When one sliding glass panel is drawn out, this block, held in its foot profile, tows the next. Measure from the panel's centreline and the profile's lower edge. Inside, walls stand 14.4 mm apart, their lower edges bevelled on the inside, 0.7 mm wide and 1.5 mm high; a flange 9.4 mm wide and 2 mm thick has its underside at 27 mm, on a 6.5 mm neck under a web at 34 mm. The block must slide along it for setting, within 60 mm of the profile's end. Towing happens in a gutter 9.5 mm wide, centred 9.5 mm to one side, with its floor at -17 mm and rims at -6.5 mm. The panel's own rail reaches 2.2 mm sideways and up to -2 mm. The neighbour's wall starts 10.5 mm out, at 0. Either panel may shift 3 mm up or down. A screwdriver passes at 15.5 mm to a 9.5 mm screw head. A cover closes the profile's end; its plug and two pads reach up to 1.8 mm inside, between 10.5 and 20.5 mm. A rubber buffer with a 3.2 mm barbed stem takes the 600 N knock. 30,000 a year.

The lug has to hang in the gutter without touching anything. At 7 x 7 mm, centred at -10 mm, it has 1.25 mm on each side and about 0.5 mm above the floor with this end of the panel set lowest and the other highest.

Its arm squeezes between the rail and the neighbour's wall, so it is only 3.7 mm thick at its thinnest and 9 mm long. There 600 N on a 5.7 mm lever gives about 68 MPa in bending. A 5 mm radius widens the root. 6061-T6 suits this load, though the root's edge still needs a test.

The section is extruded, sawn to 50 mm, and milled so that the lug stays at one end only. Hooks slide on the flange with 0.3 mm of side play, and two M4 set screws from below pull them tight. An oval passage, 10.2 x 13.6 mm, lets the screwdriver through. The lug's stepped hole takes the buffer. The block is anodised.

The model, in FreeCAD:

```python
"""Follower."""

import FreeCAD as App
import Part
from FreeCAD import Vector

PITCH = 19
PORT_D = 3.5
PORT_WALL = 1.5
SEAT_Z = 27
FLANGE_W = 9.4
FLANGE_T = 2
ACCESS_Z = 15.5
FOLLOWER_L, FOLLOWER_W, FOLLOWER_Z, FOLLOWER_TOP, HOOK_PLAY, HOOK_LIFT = 50, 13.7, 5, 32.5, 0.3, 0.5
OVAL_W, OVAL_H, NOTCH_H, NOTCH_L = 10.2, 13.6, 12, 2
LUG, LUG_L, LUG_Z, KEEL_Z, ROOT_R = 7, 9, -10, 0, 5  # clear of the deck and of the neighbour's skirt at every setting of both panels
ARM_OUT, KNEE_Z, HAUNCH_Z = 9.7, 0.8, -3  # the arm takes the knocks, so it is as thick as the profiles' skirts allow outside,
ARM_IN, CHIN_Z, ELBOW_Z = 3.2, -1, -4.3  # and the running rail and its rib inside
SET_SCREW_D = 4
SET_SCREW_END = 7
BORE_D = 4.5
SET_SCREW_X = [SET_SCREW_END - LUG_L, FOLLOWER_L - LUG_L - SET_SCREW_END]
STEM_D = 3.2
STEM_L = 3


def symmetric(*half):
    """The corners of an outline, from those of its right half."""
    return [*half, *[(-u, v) for u, v in reversed(half) if u]]


def edges_along(shape, axis):
    """The edges of a straight-edged shape that run along an axis."""
    return [e for e in shape.Edges if abs(e.tangentAt(e.FirstParameter).dot(axis)) > 0.99]


def follower_bar():
    side, slot, neck = FOLLOWER_W / 2, FLANGE_W / 2 + HOOK_PLAY, PORT_D / 2 + PORT_WALL + HOOK_PLAY
    hook, floor = SEAT_Z + FLANGE_T, SEAT_Z - HOOK_LIFT
    near, far, top, foot = (LUG - PITCH) / 2, -(LUG + PITCH) / 2, LUG_Z + LUG / 2, LUG_Z - LUG / 2
    hooks = symmetric((side, FOLLOWER_TOP), (neck, FOLLOWER_TOP), (neck, hook), (slot, hook), (slot, floor))
    corners = [(side, FOLLOWER_Z), *hooks, (-side, KNEE_Z), (-ARM_OUT, HAUNCH_Z), (-ARM_OUT, top), (far, top), (far, foot), (near, foot),
               (near, ELBOW_Z), (-ARM_IN, CHIN_Z), (-ARM_IN, FOLLOWER_Z)]
    outline = Part.makePolygon([Vector(-LUG_L, y, z) for y, z in [*corners, corners[0]]])
    bar = Part.Face(outline).extrude(Vector(FOLLOWER_L, 0, 0))
    # the corners under the hooks stay sharp
    bar = bar.makeFillet(0.5, [e for e in edges_along(bar, Vector(1, 0, 0)) if abs(e.CenterOfMass.z - hook) > 0.01])

    # passage for the screwdriver
    r, low = OVAL_W / 2, ACCESS_Z - (OVAL_H - OVAL_W)
    a, b = Vector(-LUG_L, r, low), Vector(-LUG_L, r, ACCESS_Z)
    c, d = Vector(-LUG_L, -r, ACCESS_Z), Vector(-LUG_L, -r, low)
    oval = Part.Wire([
        Part.LineSegment(a, b).toShape(),
        Part.Arc(b, Vector(-LUG_L, 0, ACCESS_Z + r), c).toShape(),
        Part.LineSegment(c, d).toShape(),
        Part.Arc(d, Vector(-LUG_L, 0, low - r), a).toShape(),
    ])
    passage = Part.Face(oval).extrude(Vector(FOLLOWER_L, 0, 0))
    return bar.cut(passage)


# the lug is left at one end only
keel = Part.makeBox(FOLLOWER_L, 2 * PITCH, FOLLOWER_L, Vector(0, -PITCH, KEEL_Z - FOLLOWER_L))
keel = keel.makeFillet(ROOT_R, edges_along(keel, Vector(0, 1, 0)))
# room for the plug and the cover's pads
notch = Part.makeBox(2 * NOTCH_L, 2 * PITCH, NOTCH_H, Vector(-LUG_L - NOTCH_L, -PITCH, ACCESS_Z - NOTCH_H / 2))
follower = follower_bar().cut(keel).cut(notch)

for x in SET_SCREW_X:
    follower = follower.cut(Part.makeCylinder(SET_SCREW_D / 2, SEAT_Z - ACCESS_Z, Vector(x, 0, ACCESS_Z)))
    follower = follower.cut(Part.makeCylinder(BORE_D / 2, ACCESS_Z, Vector(x, 0, 0)))

stem = Vector(-LUG_L, -PITCH / 2, LUG_Z)
follower = follower.cut(Part.makeCylinder(BORE_D / 2, LUG_L - STEM_L, stem, Vector(1, 0, 0)))
follower = follower.cut(Part.makeCylinder(STEM_D / 2, FOLLOWER_L, stem, Vector(1, 0, 0)))

result = follower.removeSplitter()
Part.show(result)
```
